Anticlockwise propellers on a drone are changed by hand, and this part, fixed on the motor, receives them. The motor's top face is the datum. A shaft head 7 mm across stands 1.5 mm proud of it, between two M3 threaded holes 12 mm apart. The propeller's seat, 19 mm in diameter, rests 14 mm up. Below that level it has a straight drive dog across its full width, 6.4 mm wide and 5.5 mm deep. A right-hand M4 x 0.7 hand screw of bare 7075 comes down the middle, its tip 3.3 mm above the datum, and must find no thread until the dog is home. Clockwise propellers, with a 5.8 mm dog and an 8 mm round boss in its middle, must not fit. Peak torque is 0.65 N m and lift 30 N. Make 600 a year.

The slot does two jobs, driving and refusing. At 6.5 mm wide it takes the 6.4 mm dog with little play, and the clockwise propeller's 8 mm boss can't enter. At 5.7 mm deep it lets the seat rest on the top face before the dog touches bottom.

The thread starts only under the slot, 8.3 mm above the motor, so 5 mm of it engages. A propeller left standing on its dog is 5.5 mm high, and the screw then falls short.

I turn the body from 7075-T6 for the sake of that small, often used thread, and mill the slot. Bare, its thread could gall on the hand screw, which is bare 7075 too, so I have the barrel clear anodised, 0.01 mm thick. That keeps it silver, which marks the hand. Half of the layer grows outward and takes 0.02 mm off the thread's pitch diameter, so I tap the thread to 6G, which is 0.022 mm wider than 6H. A 7.05 mm recess underneath centres it on the shaft's head.

Two M3 cap screws hold it down through a floor 3.5 mm thick. Their heads sit in 5.9 mm windows, milled down from the slot's floor and open to the sides, clear of the dog. About 1 mm of metal remains between window and thread, which carries only the 30 N of lift and the hand's tightening.

CAD program (FreeCAD, mm):

```python
"""Silver barrel. Z points up, and the motor's top face is at z = 22.5."""

import math
import FreeCAD as App
import Part
from FreeCAD import Vector


def sin(degrees):
    return math.sin(math.radians(degrees))


def cos(degrees):
    return math.cos(math.radians(degrees))


SIDES = (1, -1)  # toward the two ends of the slot, along y
BELL_TOP = 22.5
SHAFT_HEAD_D = 7
SHAFT_TOP = 24
HUB_D, HUB_PCD, BARREL_TOP, BARREL_FLOOR = 19, 12, 36.5, 26
DOG_H, DOG_PLAY, HUB_WINDOW_W = 5.5, 0.1, 5.9  # the dog is deeper than the hand screw engages, so that the screw finds no thread while the dog stands on the top face
SILVER_DOG_W = 6.4
SLOT_H = DOG_H + 0.2
BARREL_OUT = [(HUB_D - 0.6, BELL_TOP), (HUB_D, BELL_TOP + 0.3), (HUB_D, BARREL_TOP - 0.3), (HUB_D - 0.6, BARREL_TOP)]
BARREL_IN = [(SHAFT_HEAD_D + 0.05, BELL_TOP), (SHAFT_HEAD_D + 0.05, SHAFT_TOP + 0.3), (4, SHAFT_TOP + 0.3), (4, BARREL_TOP)]


def circle_of(diameter, count, start=0):
    return [(diameter / 2 * cos(start + 360 * k / count), diameter / 2 * sin(start + 360 * k / count)) for k in range(count)]


def half_section(outside, inside):
    """The section of a turned piece, from its outer and inner profile."""
    points = [Vector(d / 2, 0, z) for d, z in [*outside, *reversed(inside)]]
    return Part.Face(Part.makePolygon(points + points[:1]))


def window(side):
    r = HUB_WINDOW_W / 2
    inner, outer = side * HUB_PCD / 2, side * HUB_PCD  # the outer end is clear of the barrel
    a = Vector(r, outer, BARREL_FLOOR)
    b = Vector(r, inner, BARREL_FLOOR)
    c = Vector(-r, inner, BARREL_FLOOR)
    d = Vector(-r, outer, BARREL_FLOOR)
    wire = Part.Wire([
        Part.LineSegment(a, b).toShape(),
        Part.Arc(b, Vector(0, inner - side * r, BARREL_FLOOR), c).toShape(),
        Part.LineSegment(c, d).toShape(),
        Part.LineSegment(d, a).toShape(),
    ])
    return Part.Face(wire).extrude(Vector(0, 0, BARREL_TOP - BARREL_FLOOR))


dog_w = SILVER_DOG_W

barrel = half_section(BARREL_OUT, BARREL_IN).revolve(Vector(0, 0, 0), Vector(0, 0, 1), 360)  # M4 in the middle, tapped to 6G before the barrel is clear anodised
slot_w, slot_l = dog_w + DOG_PLAY, HUB_D + 2
barrel = barrel.cut(Part.makeBox(slot_w, slot_l, SLOT_H, Vector(-slot_w / 2, -slot_l / 2, BARREL_TOP - SLOT_H)))
for side in SIDES:  # windows over the two screws
    barrel = barrel.cut(window(side))
for x, y in circle_of(HUB_PCD, 2, 90):
    barrel = barrel.cut(Part.makeCylinder(1.6, 40, Vector(x, y, 0)))

result = barrel.removeSplitter()
Part.show(result)
```
